A building is fed by the utility or by a generator, never by both. Each source has a breaker whose handle goes up for ON. A sliding blocker between the two handles must make it impossible to raise both, whatever position it is left in.

Measure from the operating knob's axis at mid-travel.

- Handles: 13 mm wide, inner faces 70 mm to the left and 35 mm to the right. At OFF their shoulders are 13.5 mm below the knob's axis. A handle closes its breaker after 22° of lift, at about 44 mm radius.
- Travel: 11.5 mm each way, stopped at the knob.
- Guides: edges 12.7 mm above and below the axis, from 40.5 mm left to 19.5 mm right. The space between bridge and cover is 3 mm deep.
- Knob: tapped M4, fitted from the front; nothing may stand out behind.
- Force from a blocked handle: 150 N upward at its middle.
- It works by hand, without power, often in the dark.
- One per board, 400 boards a year.

The length makes the safety rule. The handles are 105 mm apart, face to face, and the slider is 118 mm long: the gap plus one handle's width. By the time one handle is free, the other is covered across its full width, and in mid-travel both are blocked. At either end of the travel the freed handle has 5 mm of clearance. Once raised, it stands beside the slider's end and traps it.

The knob's hole is 17.5 mm off the slider's middle, because the handles are not centred on the knob.

At 25 mm high, the slider has 0.2 mm of play at each guide, and its lower edge is 1 mm above the handles' shoulders. A blocked handle meets it after 1 mm at 44 mm radius, or 1.3°, far from 22°.

It is laser cut flat from 2.5 mm S355, which leaves 0.5 mm in the 3 mm space. The left handle pushes 36 mm beyond the guides: 5.4 N m on 260 mm³, or 21 MPa. The 4 mm hole takes a flush pressed-in stud. The slider is powder coated, but its running edges stay bare to keep their play.

CAD program (CadQuery, mm):

```python
"""Slider. Longer than the gap between the handles by one handle's width; the origin is at the knob's flush clinch stud."""

import cadquery as cq

MAIN_POLE = 35
HANDLE_PIVOT = (-MAIN_POLE / 2, -0.5, 62.5)
SLIDER_LENGTH = 118
SLIDER_HEIGHT = 25
SLIDER_THICK = 2.5
CORNER_R = 5
KNOB_THREAD = 4

result = (
    cq.Workplane("XY")
    .center(HANDLE_PIVOT[0], 0)
    .rect(SLIDER_LENGTH, SLIDER_HEIGHT)
    .extrude(-SLIDER_THICK)
    .edges("|Z")
    .fillet(CORNER_R)
    .cut(cq.Workplane("XY").circle(KNOB_THREAD / 2).extrude(-SLIDER_THICK))
)
```
